Spring-driven cranks and levers in a switch mechanism, all 8 mm thick with reamed 12 mm holes, need a fixed pivot pin standing out from one face. Its partner is either an 8 mm strut or one or two 4 mm pieces, with 10 mm holes or wider slots, and must run at least 4 mm clear of the crank's face. A standard 8 mm E-clip keeps the partner on. The strut presses sideways with up to 2,050 N as the spring passes dead centre, and stops are sudden. The pins are greased and work in a dry enclosure. Each cabinet has eight, or 2,400 a year.

One turned piece does the whole job. A 12.05 mm shank, as long as the crank is thick, is pressed into the 12 mm hole. A 16 mm collar, 4 mm thick, seats on the crank's face and sets the partner's distance.

The journal is 9.9 mm across and 8.6 mm long, so an 8 mm stack has 0.6 mm of end play. Beyond it lie a groove 8 mm in diameter and 1.05 mm wide for the clip, and a 2 mm end land.

The pin is a cantilever. With the strut's middle 8.2 mm from the crank, bending at the shank is 2,050 × 8.2 / 172 = 98 MPa; at the journal's root it is about 90 MPa. Quenched and tempered 42CrMo4 leaves a large reserve for the shocks. Zinc plating protects it.

The part in CadQuery (millimetres):

```python
"""Crank pin."""

import cadquery as cq

PLAY = 0.2
THICK = 8
COLLAR = 4

pin = (
    cq.Workplane("XY", origin=(0, 0, -THICK))
    .circle(12.05 / 2)
    .extrude(THICK)
    .faces(">Z")
    .workplane()
    .circle(16 / 2)
    .extrude(COLLAR)
    .faces(">Z")
    .workplane()
    .circle(9.9 / 2)
    .extrude(THICK + 3 * PLAY)
    .faces(">Z")
    .workplane()
    .circle(8 / 2)
    .extrude(1.05)
    .faces(">Z")
    .workplane()
    .circle(9.9 / 2)
    .extrude(2)
    .faces("<Z or >Z")
    .edges()
    .chamfer(0.5)
)

result = pin
```
